Operators start, stop and isolate the pallet robot at its near end. Please design the panel that closes this end and holds the controls.

Datum: the middle of the panel's top edge, 3 mm out from the deck's edge and 290 mm above the ground. The corner covers leave 380 mm between them. Two brackets with M8 nuts offer a seat that slopes down at 45°, at x = ±174, 57 mm down the slope. Below 162 mm above the ground the end must stay open for the laser scanners.

Devices to mount:
- emergency stop, 22.3 mm hole, 52 mm disc
- reset button, 22.3 mm hole
- start button, 19.2 mm hole
- battery isolator, 53 mm hole, 66 mm square plate, M4 screws on a 52 mm square
- radio aerial, 19.2 mm hole, 76 mm across

It has to come off for service. 60 a year, indoors, wiped down.

All devices go on the sloping face, where someone standing beside a low robot can see and reach them. The face drops 80 mm at 45°, so it is 113 mm long. An upright band then leads down to 163 mm above the ground, just above the scanners' view, and ends in a 14 mm return that stiffens the edge.

The panel is 2 mm aluminium 5052-H32, laser-cut, folded along two parallel lines and powder coated. At 372 mm wide it has 4 mm to each corner cover.

The isolator sits in the middle, 57 mm down the slope. The emergency stop is 92 mm to its right, which leaves 33 mm between plate and disc, so a hand can strike the button without catching the knob. Start and reset sit further right, 51 mm apart, and the aerial takes the left.

Two 10 mm holes match the brackets' M8 nuts. With two screws out, the panel opens with its devices, as far as the isolator's two cables let it. To take it right off, unplug the battery first, because the isolator's feed stays live even when it is switched off. Then undo the two cables and unplug the aerial and the buttons. A 16 mm hole in the upright band takes a plug.

The model, in FreeCAD:

```python
"""Control panel.
The origin is on the ground under the robot's middle, so the brief's datum is at (0, -542, 290). x runs to the right, y into the robot, z up."""

import math
import FreeCAD as App
import Part
from FreeCAD import Vector

SLOT_Z1 = 162
DECK_Z = 290
SKIN_T = 2
PANEL_X = 186
PANEL_Y = 542
PANEL_DROP = 80
PANEL_ROW = 57  # down the slope
AERIAL_X, STOP_X, BUTTON_X, LOCK_X, START_ROW, RESET_ROW = -116, 92, 140, 174, 37, 88
ISOLATOR_GRID = 52
PLUG_Z = 186


def four(*points):
    """Each point in all four quarters: near left, near right, far left, far right."""
    return [(sx * x, sy * y) for sy in (-1, 1) for sx in (-1, 1) for x, y in points]


def grid(size, at=(0, 0)):
    return [(at[0] + x, at[1] + y) for x, y in four((size[0] / 2, size[1] / 2))]


def holes(points, d, depth, plane):
    """Cutters through a sheet of this depth, 1 mm proud of it on both sides."""
    way = plane.Rotation.multVec(Vector(0, 0, 1))
    return [Part.makeCylinder(d / 2, depth + 2, plane.multVec(Vector(x, y, -depth - 1)), way) for x, y in points]


CLEAR = {4: 4.5, 5: 5.5, 6: 6.6, 8: 9, 10: 11}  # ISO 273 medium


def round_bends(shape, corners, r):
    """Rounds the edges along x that pass through the (y, z) corners."""
    edges = [e for e in shape.Edges
             if any((e.CenterOfMass - Vector(0, y, z)).Length < 0.01 for y, z in corners)]
    return shape.makeFillet(r, edges)


SLOPE = App.Placement(Vector(0, -PANEL_Y, DECK_Z), App.Rotation(Vector(1, 0, 0), 45))  # the panel's face
FASCIA = App.Placement(Vector(0, -PANEL_Y - PANEL_DROP, PLUG_Z), App.Rotation(Vector(1, 0, 0), 90))  # its upright band


def end_panel():
    front = -PANEL_Y - PANEL_DROP
    bottom = SLOT_Z1 + 1
    knee = DECK_Z - PANEL_DROP
    lean = SKIN_T / math.sqrt(2)
    outer = [(-PANEL_Y, DECK_Z), (front, knee), (front, bottom), (front + 14, bottom)]
    inner = [
        (-PANEL_Y + lean, DECK_Z - lean),
        (front + SKIN_T, knee - SKIN_T * math.tan(math.pi / 8)),
        (front + SKIN_T, bottom + SKIN_T),
        (front + 14, bottom + SKIN_T),
    ]
    points = [Vector(-PANEL_X, y, z) for y, z in outer + inner[::-1]]
    profile = Part.Face(Part.makePolygon(points + points[:1]))
    sheet = profile.extrude(Vector(2 * PANEL_X, 0, 0))
    sheet = round_bends(sheet, inner[1:3], SKIN_T)
    sheet = round_bends(sheet, outer[1:3], 2 * SKIN_T)

    cutters = holes([(STOP_X, -PANEL_ROW), (BUTTON_X, -RESET_ROW)], 22.3, SKIN_T, SLOPE)  # IEC 60947-5-1
    cutters += holes([(AERIAL_X, -PANEL_ROW)], 19.2, SKIN_T, SLOPE)
    cutters += holes([(-LOCK_X, -PANEL_ROW), (LOCK_X, -PANEL_ROW)], 10, SKIN_T, SLOPE)
    return sheet.cut(cutters)


panel = end_panel()
cutters = holes([(0, 0)], 16, SKIN_T, FASCIA)
cutters += holes([(BUTTON_X, -START_ROW)], 19.2, SKIN_T, SLOPE)
cutters += holes([(0, -PANEL_ROW)], 53, SKIN_T, SLOPE)
cutters += holes(grid((ISOLATOR_GRID, ISOLATOR_GRID), (0, -PANEL_ROW)), CLEAR[4], SKIN_T, SLOPE)
panel = panel.cut(cutters)

result = panel
Part.show(result)
```
